Design the cover that closes a cutaway servo's gear room and hangs it from its bracket; 3,000 a year. Datum: seam with the 40x20 mm case, z = 0, mid-length x = 0.
- Case: oval spigot, R8.88 about x = ±10.1, 3 high, 0.5 mm seal cord round its foot. M2x16 screws at (±17.8, ±7.8) enter it 3.8 mm.
- Bracket: face at z = 5.1, M4 screws on 48.9x10.
- Output, x = -10: gear 17.3 across up to z = 10.4; bearing 6x10x3 from z = 13.4; 6x0.6 O-ring above. Its 2.5 mm pin, radius 5.8, top z = 12.8, must stop 70° either side of -x.
- Bushes, 4.02 outside with a 0.2 lead-in, tops at z = 14.8: x = 1.1, 2.5 long, 670 N; x = 10.55, 1.55 long.
- Wheel at x = 1.1: 15.4 across, top z = 13.15, dished 6.6x0.95.
- Gear at x = 10.55: 15.5 across up to z = 4.2, 11.7 up to z = 7.5, then a 5.1 pinion up to z = 13.15.

Learners look in from -y, x = -8 to 15. Uncut, it must seal.

The 670 N on one bush and the sealing faces call for metal, so I mill the cover from 6061-T6 and anodise it black. The seats for the bearing, ring and bushes open downward and are cut in one set-up, which keeps the bearing and both bushes true to the R8.9 mouth that locates on the spigot.

A rebate 0.4 mm deep squeezes the cord by 20 %. The ceiling is at z = 13.4, 0.25 mm over the wheel. From there the loaded bush would have only a 1.4 mm hole, so a 6.2 mm boss reaches down into the wheel's dish and makes it 2.35 mm: 670 / (4 x 1.95) = 86 MPa.

The pin runs in a curved slot, 3.2 mm wide, whose ends are the stops. The ears are 2.4 mm thick and start at z = 5.1, with open 4.2 mm holes.

The window comes last and can be left out. It stops at y = -3.3, just short of the boss.

CAD program (build123d, mm):

```python
"""Top cover, drawn in its place on the servo: z = 0 is the servo's underside, and the brief's datum, the seam, is at z = 24."""

import math
from collections import namedtuple
from build123d import *

LENGTH, WIDTH, HEIGHT = 40, 20, 39.2
CORNER_R = 1.5
UPPER_SEAM = 24
OVAL_X = 10.1  # centres of the round ends of every room
MOUTH_R = 8.9
REBATE_R, REBATE_DEPTH = 9.55, 0.4  # a face seal: the rebate passes clear over the gasket, and its floor squeezes it by 20 %
LEAD_IN = 0.2
SCREW_X, SCREW_Y = 17.8, 7.8
SCREW_HOLE = 2.2
SCREW_RECESS_R = 2.2
CORNERS = [(i * SCREW_X, j * SCREW_Y) for i in (-1, 1) for j in (-1, 1)]
WINDOW_X0, WINDOW_X1 = -8.2, 15.5
WINDOW_Z, WINDOW_R = 1.3, 4
WINDOW_ROOF_Y = -3.3
Gear = namedtuple("Gear", "module teeth shift")
SECOND_PINION, THIRD_WHEEL = Gear(0.4, 10, 0.4), Gear(0.4, 37, -0.275)
THIRD_PINION, OUTPUT_WHEEL = Gear(0.5, 11, 0.4), Gear(0.5, 33, -0.2)


def centres(pinion, wheel):
    return pinion.module * ((pinion.teeth + wheel.teeth) / 2 + pinion.shift + wheel.shift)


OUTPUT_X = -10
CENTRE_X = OUTPUT_X + centres(THIRD_PINION, OUTPUT_WHEEL)
SECOND_X = CENTRE_X + centres(SECOND_PINION, THIRD_WHEEL)
STOP_ANGLE = 70
CENTRE_PIN_L = 16.5
SHIM_T = 0.2
LIGHT_PRESS = 0.01
WELL_Z = 24.1
FOOT_BUSH_L = 2.2
FIRST_Z = WELL_Z + SHIM_T
FOOT_Z = FIRST_Z - FOOT_BUSH_L  # lower end, in the case, of the pin that runs up into the bush at CENTRE_X
PIN_TOP = FOOT_Z + CENTRE_PIN_L
EAR_Z, EAR_T, EAR_SPAN = 29.1, 2.4, 54.4
EAR_SWEEP_X, EAR_TIP_Y, EAR_TIP_R = 21, 8.2, 0.6
EAR_HOLE_X, EAR_HOLE_Y, EAR_HOLE_D, EAR_SLOT = 24.45, 5, 4.2, 2.8  # standard servo mount, 48.9 x 10
SEAT_Z, ROOF_Z, BEVEL = 36.2, 38.6, 2.2
ROOF_OUTLINE = [(-17.9, 8.8), (11.2, 7.95), (17.9, 1.25)]  # the back half
BOSS_D, BOSS_Z, BOSS_CHAMFER = 13.2, 41.5, 0.8
PANEL_OUTLINE = [(OUTPUT_X, 6.5), (11.8, 6), (15.5, 2.3)]  # the back half
NOTCHES, NOTCH_W, NOTCH_R, NOTCH_DEPTH = 6, 1.6, 5.6, 0.9
GEAR_ROOM_Z, CEILING_Z = 34.8, 37.4
THIRD_ROOM_R, PINION_ROOM_R, BEARING_ROOM_R = 8, 5.5, 5.3
STOP_R, STOP_SLOT = 5.8, 3.2
STOP_PIN_D = 2.5
SEAL_BORE = 7
SEAL_DEPTH = 0.7
SEAL_LEAD_IN = 0.15
SHAFT_HOLE = 6.2
BUSH_D, BUSH_TOP = 4, PIN_TOP + 0.2
PIN_BOSS_D, PIN_BOSS_Z = 6.2, 36.45  # backs the centre bush, which takes 670 N at stall
Bearing = namedtuple("Bearing", "bore outside width")
UPPER_BEARING = Bearing(6, 10, 3)  # MR106ZZ
UPPER_SEAT_D = UPPER_BEARING.outside - LIGHT_PRESS
SPLINE_TOP = 45.5
INSIDE_R = 1.6  # upright inside corners
ON_BASE = (Align.CENTER, Align.CENTER, Align.MIN)
HANGING = (Align.CENTER, Align.CENTER, Align.MAX)


def level(z):
    return Plane.XY.offset(z)


def both_halves(half):
    return [*half, *[(x, -y) for x, y in reversed(half)]]


def case_outline():
    with BuildSketch() as outline:
        RectangleRounded(LENGTH, WIDTH, CORNER_R)
    return outline.sketch


def oval(radius, end_x=None):
    """The plan of a room, cut square at its -x end if end_x is given."""
    with BuildSketch() as plan:
        SlotCenterToCenter(2 * OVAL_X, 2 * radius)
        if end_x:
            with Locations((end_x, 0)):
                Rectangle(LENGTH, WIDTH, align=(Align.MAX, Align.CENTER), mode=Mode.SUBTRACT)
            fillet(plan.vertices().group_by(Axis.X)[0], INSIDE_R)
    return plan.sketch


def pear(first, second):
    """Two circles, each (x, radius), joined by their outer tangents."""
    lean = math.asin((first[1] - second[1]) / (second[0] - first[0]))
    with BuildSketch() as plan:
        Polygon(*both_halves([(x + r * math.sin(lean), r * math.cos(lean)) for x, r in (first, second)])[::-1], align=None)
        for x, r in (first, second):
            with Locations((x, 0)):
                Circle(r)
    return plan.sketch


def eaves_outline():
    """Where the roof's bevels end."""
    with BuildSketch() as eaves:
        Polygon(*both_halves(ROOF_OUTLINE)[::-1], align=None)
        offset(amount=BEVEL, kind=Kind.INTERSECTION)
    return eaves.sketch


def panel_outline():
    with BuildSketch() as panel:
        Polygon(*both_halves(PANEL_OUTLINE)[::-1], align=None)
    return panel.sketch


def ear_outline():
    tip = EAR_SPAN / 2
    with BuildSketch() as ears:
        with BuildLine():
            Polyline((0, 0), (0, WIDTH / 2), (EAR_SWEEP_X, WIDTH / 2))
            TangentArc((EAR_SWEEP_X, WIDTH / 2), (tip, EAR_TIP_Y), tangent=(1, 0))
            Polyline((tip, EAR_TIP_Y), (tip, 0), (0, 0))
        make_face()
        fillet(ears.vertices().group_by(Axis.X)[-1].sort_by(Axis.Y)[-1], EAR_TIP_R)
        mirror(about=Plane.XZ)
        mirror(about=Plane.YZ)
    return ears.sketch


def screw_recesses(corners):
    """Open pockets for the screw heads, round at their inner corner."""
    with BuildSketch() as recesses:
        for x, y in corners:
            with Locations((x + math.copysign(SCREW_RECESS_R, x), y + math.copysign(SCREW_RECESS_R, y))):
                RectangleRounded(4 * SCREW_RECESS_R, 4 * SCREW_RECESS_R, SCREW_RECESS_R)
    return recesses.sketch


def ceiling_outline():
    """The highest part of the gear room: over the third wheel, the second pinion and the bearing."""
    with BuildSketch() as room:
        add(pear((CENTRE_X, THIRD_ROOM_R), (SECOND_X, PINION_ROOM_R)))
        with Locations((OUTPUT_X, 0)):
            Circle(BEARING_ROOM_R)
    return room.sketch


def stop_slot():
    """The stop pin's way; the pin meets its ends at STOP_ANGLE."""
    half = STOP_ANGLE - math.degrees(2 * math.asin((STOP_SLOT - STOP_PIN_D) / 4 / STOP_R))
    with BuildSketch() as slot:
        with BuildLine(mode=Mode.PRIVATE) as way:
            CenterArc((OUTPUT_X, 0), STOP_R, 180 - half, 2 * half)
        SlotArc(way.wire(), STOP_SLOT)
    return slot.sketch


def window(top, sill=WINDOW_Z, corner_r=INSIDE_R):
    """The display window as seen from the front."""
    with BuildSketch() as opening:
        with Locations((WINDOW_X0, sill)):
            Rectangle(WINDOW_X1 - WINDOW_X0, top - sill, align=Align.MIN)
        fillet(opening.vertices().group_by(Axis.Y)[-1], corner_r)
        fillet(opening.vertices().group_by(Axis.Y)[0], WINDOW_R)
    return opening.sketch


def round_edges(part, x, radius, z):
    """The circular edges of this radius about the upright axis at x, at height z."""
    circles = part.edges().filter_by(GeomType.CIRCLE)
    return [e for e in circles if abs(e.radius - radius) < 1e-4 and (e.arc_center - Vector(x, 0, z)).length < 1e-4]


with BuildPart() as cover:
    # bevelled roof on a plain body
    extrude(level(SEAT_Z) * eaves_outline(), amount=ROOF_Z - BEVEL - SEAT_Z)
    extrude(level(ROOF_Z - BEVEL) * eaves_outline(), amount=BEVEL, taper=45)
    with Locations((0, 0, SEAT_Z)):
        Box(LENGTH, WIDTH, SEAT_Z - UPPER_SEAM, align=HANGING)
    extrude(level(UPPER_SEAM) * case_outline(), amount=HEIGHT, mode=Mode.INTERSECT)
    extrude(level(SEAT_Z) * screw_recesses(CORNERS[:2]), amount=HEIGHT, mode=Mode.SUBTRACT)
    # raised panel and notched output boss
    extrude(level(ROOF_Z) * panel_outline(), amount=HEIGHT - ROOF_Z)
    with Locations((OUTPUT_X, 0, ROOF_Z)):
        Cylinder(BOSS_D / 2, BOSS_Z - ROOF_Z, align=ON_BASE)
    chamfer(round_edges(cover, OUTPUT_X, BOSS_D / 2, BOSS_Z), BOSS_CHAMFER)
    with BuildSketch(level(BOSS_Z)):
        with Locations((OUTPUT_X, 0)), PolarLocations(NOTCH_R + NOTCH_W, NOTCHES, start_angle=90):
            SlotOverall(2 * NOTCH_W, NOTCH_W)
    extrude(amount=-NOTCH_DEPTH, mode=Mode.SUBTRACT)
    # ears with open holes
    with BuildSketch(level(EAR_Z)):
        add(ear_outline())
        with GridLocations(2 * EAR_HOLE_X, 2 * EAR_HOLE_Y, 2, 2):
            Circle(EAR_HOLE_D / 2, mode=Mode.SUBTRACT)
        with GridLocations(EAR_SPAN, 2 * EAR_HOLE_Y, 2, 2):
            Rectangle(EAR_SPAN - 2 * EAR_HOLE_X, EAR_SLOT, mode=Mode.SUBTRACT)
    extrude(amount=EAR_T)
    # gear room, gasket rebate and stop slot
    extrude(level(UPPER_SEAM) * oval(MOUTH_R), amount=GEAR_ROOM_Z - UPPER_SEAM, mode=Mode.SUBTRACT)
    extrude(level(UPPER_SEAM) * oval(REBATE_R), amount=REBATE_DEPTH, mode=Mode.SUBTRACT)
    for room in (ceiling_outline(), stop_slot()):
        extrude(level(GEAR_ROOM_Z) * room, amount=CEILING_Z - GEAR_ROOM_Z, mode=Mode.SUBTRACT)
    # seats for bearing, shaft ring and bushes
    with Locations((OUTPUT_X, 0, CEILING_Z)):
        Cylinder(UPPER_SEAT_D / 2, UPPER_BEARING.width, align=ON_BASE, mode=Mode.SUBTRACT)
        Cylinder(SEAL_BORE / 2, UPPER_BEARING.width + SEAL_DEPTH, align=ON_BASE, mode=Mode.SUBTRACT)
        Cylinder(SHAFT_HOLE / 2, BOSS_Z, align=ON_BASE, mode=Mode.SUBTRACT)
    chamfer(round_edges(cover, OUTPUT_X, UPPER_SEAT_D / 2, CEILING_Z), LEAD_IN)
    chamfer(round_edges(cover, OUTPUT_X, SEAL_BORE / 2, CEILING_Z + UPPER_BEARING.width), SEAL_LEAD_IN)
    with Locations((CENTRE_X, 0, PIN_BOSS_Z)):
        Cylinder(PIN_BOSS_D / 2, CEILING_Z - PIN_BOSS_Z, align=ON_BASE)
    for x, z in ((CENTRE_X, PIN_BOSS_Z), (SECOND_X, CEILING_Z)):
        with Locations((x, 0, z)):
            Cylinder(BUSH_D / 2, BUSH_TOP - z, align=ON_BASE, mode=Mode.SUBTRACT)
        chamfer(round_edges(cover, x, BUSH_D / 2, z), LEAD_IN)
    with Locations(*[(x, y, SEAT_Z) for x, y in CORNERS]):
        Hole(SCREW_HOLE / 2, SEAT_Z - UPPER_SEAM)
    extrude(Plane.XZ.offset(-WINDOW_ROOF_Y) * window(SPLINE_TOP), amount=WIDTH, mode=Mode.SUBTRACT)

result = cover.part
```
